- Every stand has one, 30 a year: the fixed lower column between a cross-shaped foot and a removable mast.
- Datum: the top face of the foot; sizes run up from it.
- Foot: four steel arms, each 40 mm wide, meeting under the column. The column is welded to them.
- Mast: a tube 45 mm across that slides in from above. Its lower end comes to 373 mm, and it needs at least 200 mm of guidance.
- An M6 × 60 bolt with a lock nut 7 mm high holds the mast, crossing at 575 mm.
- Above 867 mm the column would hit the fork that sits on top of the mast.
- Loads: 220 N down; up to 86 N m sideways before the stand tips.
- Weight low down helps against tipping. Visible, indoors.

The bore must take a 45 mm mast with a little play, and the bolt leaves 53 mm for the outside. A 52 × 3 mm tube fits both: its bore is 46 mm.

Bending does not call for that wall, since 86 N m gives only 86,000 / 5,351 = 16 MPa. But it puts about 2.2 kg near the floor, where weight steadies the stand, and gives a sound weld. At 52 mm the tube is wider than the arms, so its rim crosses all four and can be welded to each.

It is 602 mm long. This guides the mast over 229 mm and leaves 27 mm of tube above the bolt. The 6.6 mm cross hole is drilled straight through in one setting, so that the two walls line up. Stainless 304 is sawn square, welded and then polished.

The part in build123d (millimetres):

```python
"""Stand pole."""

from build123d import *

HEIGHT = 1000  # level above the floor from which POLE_TOP and POLE_BOLT_Z are measured
CUT = Mode.SUBTRACT
POLE_D = 52
POLE_WALL = 3
POLE_TOP = -375
POLE_BOLT_Z = -402
LEG_H = 20
FOOT_H = 3
POLE_Z = FOOT_H + LEG_H - HEIGHT


def peg(d, a, b, mode=Mode.ADD):
    """In a part: a cylinder from a to b."""
    way = Vector(b) - Vector(a)
    add(Solid.make_cylinder(d / 2, way.length, Plane(Vector(a), z_dir=way)), mode=mode)


def tube(d, wall, length):
    with BuildPart() as part:
        with BuildSketch():
            Circle(d / 2)
            Circle(d / 2 - wall, mode=CUT)
        extrude(amount=length)
    return part.part


with BuildPart() as pole:
    add(tube(POLE_D, POLE_WALL, POLE_TOP - POLE_Z))
    peg(6.6, (-40, 0, POLE_BOLT_Z - POLE_Z), (40, 0, POLE_BOLT_Z - POLE_Z), CUT)

result = pole.part
```
